Job: keep cooling air close to a robot's shoulder motor, which lies on its side. A fan duct blows at it from behind and must be fastened to your piece.

Measure from the centre of the motor's outer end face, x to the rear, y up. The motor is 180 mm square and 272 mm long to its mounting face. Its end face has M6 threads at (44, −71) and (−44, 71). The encoder cover there spans x ±47, y −60 to 54, with a socket down to y = −74. A power socket block, 56 mm wide, sticks out underneath, from 26 to 82 mm behind the end face.

The duct's two cheeks are 200.6 mm apart and lap over top and bottom. Each has an M5 screw at x = 88, 132 mm behind the end face.

Expect oil mist, dust and constant shaking. Yearly need: 200.

Air arrives from the rear and should sweep the motor and leave at the front, so only the end, top and bottom need covering. That is a U of sheet: 2.28 mm DC01, laser-cut, bent, tumbled and painted, on the motor's two M6 threads.

Top and bottom are 200.6 mm apart outside, so the duct's cheeks lie flat on them. The inner faces stand 8 mm off the motor, which is the air's channel. Each wall has a pressed-in M5 nut at the duct's screw, because a thread in thin sheet would shake loose.

The top wall runs 260 mm back, almost to the mounting face. The bottom one stops at 145 mm, so that the press brake's ram clears it when the second wall is bent. A 66 mm slot, open at its edge, lets it slide over the power socket with 5 mm to spare each side. The end has a window for the encoder.

The part in OpenSCAD (millimetres):

```openscad
// Arm shroud.

$fn = 96;

SHOULDER_X = 720;
SHEET = 2.28;
MOTOR_CLEARANCE = 6.6;  // M6
CLINCH = 6.4;  // M5 self-clinching nuts: shank
MOTOR_LENGTH = 272;
SHROUD_SCREWS = [[44, -71], [-44, 71]];
SHOULDER_MOTOR_Z = 170;
HUB_Y = 130;  // the reducers' output faces
SHROUD_HALF = 98;
SHROUD_FLAT = SHROUD_HALF - SHEET;
SHORT_WALL = 145;  // the hidden wall of each shroud must clear the brake's ram
FAN_DUCT_SCREWS = [[632, 440]];

depth = MOTOR_LENGTH - 12;
end = HUB_Y + SHOULDER_MOTOR_Z + MOTOR_LENGTH - SHEET;
window = [[-50, -82], [34, -82], [34, -62], [50, -62], [50, 58], [-50, 58]];
slot_half = 33;
slot_start = 16;
eps = 0.1;

// The space between the bend axes, open-ended below the walls.
module core() {
    translate([-SHROUD_FLAT, -SHEET - 2 * depth])
        square([2 * SHROUD_FLAT, 2 * depth]);
}

// The folded sheet seen along x; the inside bend radius is one thickness.
module section() {
    difference() {
        offset(r = 2 * SHEET) core();
        offset(r = SHEET) core();
        // lower end of the long wall
        translate([0, -3 * depth])
            square([2 * SHROUD_HALF, 2 * depth - SHEET]);
        // lower end of the short wall
        translate([-2 * SHROUD_HALF, -3 * depth])
            square([2 * SHROUD_HALF, 3 * depth - SHEET - SHORT_WALL]);
    }
}

module arm_shroud() {
    difference() {
        rotate([90, 0, 90])
            linear_extrude(2 * SHROUD_FLAT, center = true)
                section();

        // motor face: window and screws
        translate([0, 0, -eps])
            linear_extrude(SHEET + 2 * eps) {
                polygon(window);
                for (p = SHROUD_SCREWS)
                    translate(p) circle(d = MOTOR_CLEARANCE);
            }

        // slot in the short wall
        translate([-slot_half, -SHROUD_FLAT - 2 * SHEET - eps, -SHEET - SHORT_WALL - eps])
            cube([2 * slot_half, SHEET + 2 * eps, SHORT_WALL - slot_start + eps]);

        // duct nuts, in both walls
        for (p = FAN_DUCT_SCREWS)
            translate([SHOULDER_X - p[0], 0, -SHEET - (end - p[1])])
                rotate([90, 0, 0])
                    cylinder(d = CLINCH, h = 2 * (SHROUD_FLAT + 2 * SHEET + eps), center = true);
    }
}

arm_shroud();
```
